- Front end of the oil cylinder that balances a robot's arm: it guides the rod and joins the barrel to a gas accumulator.
- Datum: the floor of the barrel's socket, on the rod's axis; forward and up positive.
- Barrel: M80 × 2, entering 25 from behind, on a 66 × 76 copper ring 1 thick, whose front face lies at the datum.
- Rod 40, with bronze bush 40 × 50 × 25, seal 40 × 48 × 8 and wiper 40 × 50 × 5.
- Accumulator: 164 across, 166 at its seam, lying back above the 82.55 barrel. Port M20 × 1.5, seat at −26.
- Also fitted: M16 × 1.5 filling plug on top, M10 × 1 pressure gauge and bursting plug in front, and a guard strap on two M6 screws 32 apart.
- The swinging link arm limits the top front corner: stay under a line that falls forward at 30° through 66 forward, 153 up.
- Oil at up to 110 bar.
- 2,000 a year.

Two parallel axes and the oil ways between them make a tall block, which wastes much metal if cut from bar. It is cast in ductile iron, which holds pressure and threads. The mould parts square to the rod, with 1.5° draft both ways.

The accumulator's axis lies 136 above the rod: 83 + 41.3 for the two radii leaves nearly 12 mm of air at the seam.

From the barrel, oil enters a gallery of 56 round the rod. Its wall of 22 is thick for that radius, so at 110 bar the stress is highest at the bore: 11 × (50² + 28²) / (50² − 28²) is about 21 MPa. Where the oil hole breaks in, this can triple, and the oil presses in the hole too: 3 × 21 + 11 is about 74 MPa, and ductile iron yields only above 200. Bush, seal and wiper follow in steps, and the bush shuts the seal in.

One 12.7 mm hole drilled from the top joins gallery, accumulator and both front ports; the filling plug closes its mouth. It stands 14 mm ahead of the socket's floor, which leaves over 7 mm of iron behind the copper ring. The top front corner is cut at 30° for the link arm.

CAD program (CadQuery, mm):

```python
"""Cylinder head. x looks forward and z up; x = 0 is the cylinder's rear pivot, and the brief's datum lies at x = 402."""

from math import radians, tan
import cadquery as cq

LEAD = 1  # length of the lead-ins for bush and seal
EDGE = 0.5  # width of every lead-in, and length of the wiper's
SQUEEZE = 1.4  # a seal's lip is so much tighter than its shaft or bore
POINT = 140  # drill point

BARREL_X1 = 402
BARREL_THREAD = 80
BARREL_SEAT = 26
HEAD_X0, HEAD_X1, HEAD_R, HEAD_TOP_R = BARREL_X1 - BARREL_SEAT, 468, 50, 32
ROD_D = 40
VESSEL_Z = 136
HEAD_TOP = VESSEL_Z + HEAD_TOP_R
HEAD_BEVEL, HEAD_BEVEL_ANGLE = 17, 30  # it clears the link arm at the end of its swing
OIL_X, OIL_D = BARREL_X1 + 14, 12.7  # the oil way from the barrel to the accumulator leaves 7.65 of iron behind the copper ring

# Places of the holes: they run along -z of their place
VESSEL_TAP = cq.Plane((HEAD_X0, 0, VESSEL_Z), (0, 1, 0), (-1, 0, 0))
FILL_TAP = cq.Plane((OIL_X, 0, HEAD_TOP), (0, 1, 0), (0, 0, 1))
GAUGE_PORT = cq.Plane((HEAD_X1, 0, 85), (0, 1, 0), (1, 0, 0))
BURST_PORT = cq.Plane((HEAD_X1, 0, VESSEL_Z), (0, 1, 0), (1, 0, 0))
GUARD_TAPS = [cq.Plane((OIL_X - 25, y, HEAD_TOP), (0, 1, 0), (0, 0, 1)) for y in (-16, 16)]

GALLERY_D, GALLERY_X = 56, BARREL_X1 + 21
ROD_BUSH = (50, ROD_D, GALLERY_X, GALLERY_X + 25)
ROD_SEAL = (48, ROD_D - SQUEEZE, ROD_BUSH[3], ROD_BUSH[3] + 8)
ROD_WIPER = (50, ROD_D - SQUEEZE, HEAD_X1 - 5, HEAD_X1)
ROD_PASSAGE = ROD_D + 0.3


def drill(place, d, depth, pitch=0):
    """The cutter of a blind hole; it ends in the drill's point, and a thread (with a pitch) has its pilot under it."""
    r = round(d - pitch + 0.01, 1) / 2 if pitch else d / 2
    pilot_depth = depth + 2.5 * pitch
    profile = [(0, 1), (d / 2, 1), (d / 2, -depth)]
    if pitch:
        profile += [(r, -depth), (r, -pilot_depth)]
    profile.append((0, -pilot_depth - r / tan(radians(POINT / 2))))
    tool = cq.Workplane("XZ").polyline(profile).close().revolve(360, (0, 0, 0), (0, 1, 0))
    return cq.Workplane(obj=tool.val().moved(place.location))


def head_casting():
    half = [(HEAD_R, -HEAD_R), (HEAD_R, 40), (HEAD_TOP_R, 80), (HEAD_TOP_R, HEAD_TOP + 10)]
    points = half + [(-x, y) for x, y in half[::-1]]
    section = cq.Sketch().polygon(points + points[:1]).vertices("not >Y").fillet(30).reset()
    front = cq.Workplane("YZ", origin=(OIL_X, 0, 0)).placeSketch(section).extrude(HEAD_X1 - OIL_X, taper=1.5)
    rear = (
        cq.Workplane(cq.Plane((OIL_X, 0, 0), (0, -1, 0), (-1, 0, 0)))
        .placeSketch(section)
        .extrude(OIL_X - HEAD_X0, taper=1.5)
    )
    slope = tan(radians(HEAD_BEVEL_ANGLE))
    above = (
        cq.Workplane("XZ")
        .polyline([
            (HEAD_X0 - 10, HEAD_TOP),
            (HEAD_X1 - HEAD_BEVEL / slope, HEAD_TOP),
            (HEAD_X1 + 10, HEAD_TOP - HEAD_BEVEL - 10 * slope),
            (HEAD_X1 + 10, HEAD_TOP + 20),
            (HEAD_X0 - 10, HEAD_TOP + 20),
        ])
        .close()
        .extrude(HEAD_R + 10, both=True)
    )
    return front.union(rear).cut(above)


def barrel_socket():
    """The tapped bore for one end of the barrel, from its mouth to its floor."""
    r = BARREL_THREAD / 2
    return [(HEAD_X0, r), (BARREL_X1 - 5, r), (BARREL_X1 - 5, r + 0.5), (BARREL_X1, r + 0.5)]


def rod_guide():
    """Gallery, the guide bush's seat in the oil, the seat of the rod seal that the bush shuts in, and the wiper's seat."""
    a, gallery, bush, seal, wiper = ROD_PASSAGE / 2, GALLERY_D / 2, ROD_BUSH[0] / 2, ROD_SEAL[0] / 2, ROD_WIPER[0] / 2
    return [
        (BARREL_X1, gallery), (GALLERY_X, gallery),
        (GALLERY_X, bush + EDGE), (GALLERY_X + LEAD, bush), (ROD_BUSH[3], bush),
        (ROD_SEAL[2], seal + EDGE), (ROD_SEAL[2] + LEAD, seal), (ROD_SEAL[3], seal),
        (ROD_SEAL[3], a), (ROD_WIPER[2], a),
        (ROD_WIPER[2], wiper), (HEAD_X1 - EDGE, wiper), (HEAD_X1, wiper + EDGE),
    ]


bore = (
    cq.Workplane("XY")
    .polyline([(HEAD_X0, 0), *barrel_socket(), *rod_guide(), (HEAD_X1, 0)])
    .close()
    .revolve(360, (0, 0, 0), (1, 0, 0))
)
head = head_casting().cut(bore)

taps = [
    drill(VESSEL_TAP, 20, 22, 1.5),
    drill(FILL_TAP, 16, 16, 1.5),
    drill(GAUGE_PORT, 10, 14, 1),
    drill(BURST_PORT, 10, 14, 1),
    *(drill(place, 6, 12, 1) for place in GUARD_TAPS),
]
oil_ways = [
    drill(FILL_TAP, OIL_D, HEAD_TOP - 26),
    drill(VESSEL_TAP, 11, OIL_X - HEAD_X0),
    *(drill(port, 6, HEAD_X1 - OIL_X - 3) for port in (GAUGE_PORT, BURST_PORT)),
]
for tool in taps + oil_ways:
    head = head.cut(tool)

result = head
```
